Behind a solar cleaning robot a wiping blade is held by two arms, one on each side, and its height must be adjustable by 4 mm up and down. The chassis' rear wall has M5 threads 155 and 175 mm from the robot's middle. The blade's carrier has an M5 fixing at the same height, 221 mm from the middle, on a front face 125 mm behind the wall. Drag on the blade's lip, 58 mm below the fixings, puts up to 35 N on each arm, forward or back. The arms are wet in use, and 100 are made a year.

The two fixings face the same way but are offset sideways and lengthwise, which calls for a Z: one flange on the wall, a web running back, and one flange on the carrier. It is cut by laser from 3 mm 5052 and folded twice. Being symmetrical in height, the same piece turned over fits the other side, so there is only one part to stock.

The arm is 26 mm high. Two upright slots in the wall's flange, 5.5 mm wide, give 4 mm of adjustment each way. The carrier's flange has a plain 5.5 mm hole.

The slots leave the weakest section, 12.5 mm of height. If the carrier gave no help, 35 N x 46 mm = 1.6 N m on 18.75 mm³ would be 86 MPa. The drag at the lip also twists the arm, by 35 N x 58 mm = 2.0 N m. If the two strips above and below one slot, each 6.25 x 3 mm, took all of that, it would add 2030 N mm / (2 x 0.247 x 6.25 x 3²) mm³ = 73 MPa of shear. Together that is √(86² + 3 x 73²) = 153 MPa, which the sheet bears: 5052-H32 yields at about 190 MPa.

The model, in CadQuery:

```python
"""Scraper arm. Z bracket from the rear wall to the carrier; turned over for the other side. Its slots set the lip on the glass.

x runs to the rear, with the wall's face at x = 1070; y is measured from the robot's middle, and z from the arm's mid-height.
"""

import cadquery as cq

CLEAR = {3: 3.4, 4: 4.5, 5: 5.5, 6: 6.6, 8: 9.0, 10: 10.5}  # ISO 273
REAR_X = 1070
BLADE_X = 1197
CARRIER_T = 2
BLADE_PITCH = 221
BLADE_SCREW_YS = [BLADE_PITCH * k for k in range(-2, 3)]
TRAIL_T, TRAIL_U, TRAIL_H, TRAIL_SCREW_US = 3, 198, 26, (155, 175)


def corners(*spots):
    """Selects the upright edges at two places in the section."""
    a, b = [cq.selectors.NearestToPointSelector((x, y, 0)) for x, y in spots]
    return a + b


CARRIER_X = BLADE_X - CARRIER_T

t, inside, outside = TRAIL_T, TRAIL_SCREW_US[0] - 11, BLADE_SCREW_YS[3] + 11

# Folded sheet, with inside radii of one thickness
arm = (
    cq.Workplane("XY")
    .polyline([
        (CARRIER_X - t, outside),
        (CARRIER_X - t, TRAIL_U),
        (REAR_X, TRAIL_U),
        (REAR_X, inside),
        (REAR_X + t, inside),
        (REAR_X + t, TRAIL_U - t),
        (CARRIER_X, TRAIL_U - t),
        (CARRIER_X, outside),
    ])
    .close()
    .extrude(TRAIL_H / 2, both=True)
    .edges(corners((CARRIER_X - t, TRAIL_U), (REAR_X + t, TRAIL_U - t)))
    .fillet(t)
    .edges(corners((CARRIER_X, TRAIL_U - t), (REAR_X, TRAIL_U)))
    .fillet(2 * t)
)

wall_slots = (
    cq.Workplane("YZ", origin=(REAR_X, 0, 0))
    .pushPoints([(u, 0) for u in TRAIL_SCREW_US])
    .slot2D(8 + CLEAR[5], CLEAR[5], 90)
    .extrude(t + 0.5, both=True)
)
carrier_hole = (
    cq.Workplane("YZ", origin=(CARRIER_X, 0, 0))
    .center(BLADE_SCREW_YS[3], 0)
    .circle(CLEAR[5] / 2)
    .extrude(t + 0.5, both=True)
)

result = arm.cut(wall_slots).cut(carrier_hole)
```
